- This is the load-carrying skin of an inflatable drone arm. It must fold flat when empty.
- Distances run from the root end, along the arm's axis.
- Inside: a bladder at 200 kPa, relieved at 230 kPa.
- Root: a plug with a 50 mm barrel is pushed in. It reaches to 36 mm, and its nose fills the hollow end of the bladder, which starts at 27.7 mm. A 6 x 2 mm webbing hem, sewn inside from 2 to 8 mm, has to ride over that barrel and drop into a groove. The plug's key fills 25° of the underside over the first 9.6 mm. A 7 mm clamp closes round the outside.
- Motor mount: stands out through the top at 387 mm, and needs an oval 31.8 mm along the arm and 90° round it. Its 1 mm saddle is bonded inside from 342 to 422 mm, and a 0.5 mm cloth patch is sewn on outside from 330 to 434 mm, both 110° round the top.
- Tip: a 50 mm closing cup lies from 432 to 444 mm.
- Load: rotor lift of 9.5 N at 387 mm.
- Salt water, sun and abrasion.
- 600 a year.

Lift bends the root by 9.5 × 387 = 3,680 N·mm. With a 25 mm bore radius and 0.2 MPa inside, the tube wrinkles at π × 0.2 × 25³ / 2 = 4,910 N·mm, so it stays taut.

The material is coated polyester, 0.5 mm thick. It is cut flat with the weave along the arm, rolled and sewn. At relief pressure the hoop load is 0.23 × 25 = 5.8 N/mm, and the seam has to carry it. A 10 mm lap along the underside gives the stitches room.

The lap starts 30 mm from the root. The slit left there lets the root open like a cuff for the hem, then takes the plug's key and so sets the motor upright.

The sleeve is 440 mm long, so it covers 8 mm of the tip cup for sewing. The motor's oval is cut in the flat blank, and the patch is sewn on round it before the cloth is rolled. The oval cuts through 5.75 × 31.8 = 183 N of hoop load at relief pressure, which the patch and the saddle lead past it.

CAD program (CadQuery, mm):

```python
"""Sleeve. Woven polyester with a lap seam along its underside. The lap ends in a bar tack short of the root, which leaves a slit for the plug's key and for the hem to open."""

import math
import cadquery as cq

TUBE_R = 25.5
CLOTH = 0.5
BORE_R = TUBE_R - CLOTH
ROOT_R, MOTOR_R, TIP_R = 73, 460, 517
TIP_EDGE = 4
SLEEVE_L = TIP_R - TIP_EDGE - ROOT_R
SEAM_ANGLE, LAP_FLAT, LAP_R, LAP_ANGLE = 12.5, 1.85, 22.5, 50  # the cloth starts this far from the underside and ends 10 past its start
LAP_AT = 30  # the seam starts here, so that the root opens like a cuff and its hem rides over the plug
MOUND_HOLE = (15.9, 45)


def tan(degrees):
    return math.tan(math.radians(degrees))


def polar(r, angle, side=0):
    """The point r along the line at that angle from the underside, and side to its left."""
    s, c = math.sin(math.radians(angle)), math.cos(math.radians(angle))
    return r * s + side * c, -r * c + side * s


def arc(radius, start, end, centre=(0, 0)):
    """Start, middle and end of an arc in an arm's section, between two angles from its underside."""
    points = [polar(radius, a) for a in (start, (start + end) / 2, end)]
    return [(centre[0] + x, centre[1] + y) for x, y in points]


def mound_rim(count):
    """The oval hole for the mound as it is cut in the flat cloth: distances along the arm, and angles from its top."""
    return [(MOUND_HOLE[0] * math.cos(2 * math.pi * k / count), MOUND_HOLE[1] * math.sin(2 * math.pi * k / count)) for k in range(count)]


def mound_hole():
    """That hole, square to the rolled cloth."""
    steps = 24
    low, high = TUBE_R / 2, TUBE_R + 2
    rims = [[(x, z * tan(a)) for x, a in mound_rim(steps)] for z in (low, high)]
    parameters = list(range(steps + 1))
    return (
        cq.Workplane("XY", origin=(0, 0, low))
        .spline(rims[0], periodic=True, parameters=parameters, makeWire=True)
        .workplane(offset=high - low)
        .spline(rims[1], periodic=True, parameters=parameters, makeWire=True)
        .loft(ruled=True)
    )


outer, inner = [arc(r, SEAM_ANGLE, 360 - SEAM_ANGLE) for r in (TUBE_R, BORE_R)]
tube = (
    cq.Workplane("YZ")
    .moveTo(*outer[0])
    .threePointArc(outer[1], outer[2])
    .lineTo(*inner[2])
    .threePointArc(inner[1], inner[0])
    .close()
    .extrude(SLEEVE_L)
)

lap_centre = polar(BORE_R - LAP_R, -SEAM_ANGLE, LAP_FLAT)
outer, inner = [arc(r, -SEAM_ANGLE, LAP_ANGLE - SEAM_ANGLE, lap_centre) for r in (LAP_R + CLOTH, LAP_R)]
lap = (
    cq.Workplane("YZ", origin=(LAP_AT, 0, 0))
    .moveTo(*polar(BORE_R, -SEAM_ANGLE))
    .lineTo(*polar(TUBE_R, -SEAM_ANGLE))
    .lineTo(*outer[0])
    .threePointArc(outer[1], outer[2])
    .lineTo(*inner[2])
    .threePointArc(inner[1], inner[0])
    .close()
    .extrude(SLEEVE_L - LAP_AT)
)

result = tube.union(lap).cut(mound_hole().translate((MOTOR_R - ROOT_R, 0, 0)))
```
